A quadcopter holds its height by an air-pressure sensor, about 1 mm high and under 3 x 3 mm in plan, which must feel the surrounding pressure but not the gusts of the rotors. Design the piece that stands round it on the circuit board and carries a light-tight cap of 7 x 7 x 1 mm above it without touching the sensor. The board ends 5 mm behind the sensor's centre, and screw heads begin 8.9 mm to either side; the piece weighs on nothing and has to be placed quickly by hand, 200,000 times a year.

Air has to get in slowly, so the wall itself is the filter: open-cell foam, through which pressure passes sideways while gusts are damped. Foam strip with adhesive on its back, cut on a steel-rule die, needs no mould and sticks where it is placed.

The frame is 10 x 9.6 mm, which stays 0.2 mm inside the board's rear edge. A window of 3.6 x 3.4 mm leaves the sensor and its port free, and gives walls of at least 3.1 mm. Their top lies open round the cap, though, so the air's shortest way in is only 1.7 mm of foam, from the cap's edge to the window. The cap overlaps the window by 1.7 mm or more all round, enough to stick to.

At 2 mm thick, the frame holds the cap about 1 mm above the sensor. The corners are rounded, 1 mm outside and 0.5 mm in the window, so that the die's steel rule can be bent to them.

The part in CadQuery (millimetres):

```python
"""Barometer foam. A frame round the sensor, whose port stays free: the air reaches it sideways, through the open cells."""

import cadquery as cq

FOAM = (10, 9.6, 2)
FOAM_WINDOW = (3.6, 3.4)
FOAM_R = 1


def cushion(size, r):
    return (
        cq.Workplane("XY")
        .rect(*size[:2])
        .extrude(size[2])
        .edges("|Z")
        .fillet(r)
    )


window = cushion((*FOAM_WINDOW, FOAM[2]), FOAM_R / 2)
frame = cushion(FOAM, FOAM_R).cut(window)

result = frame
```
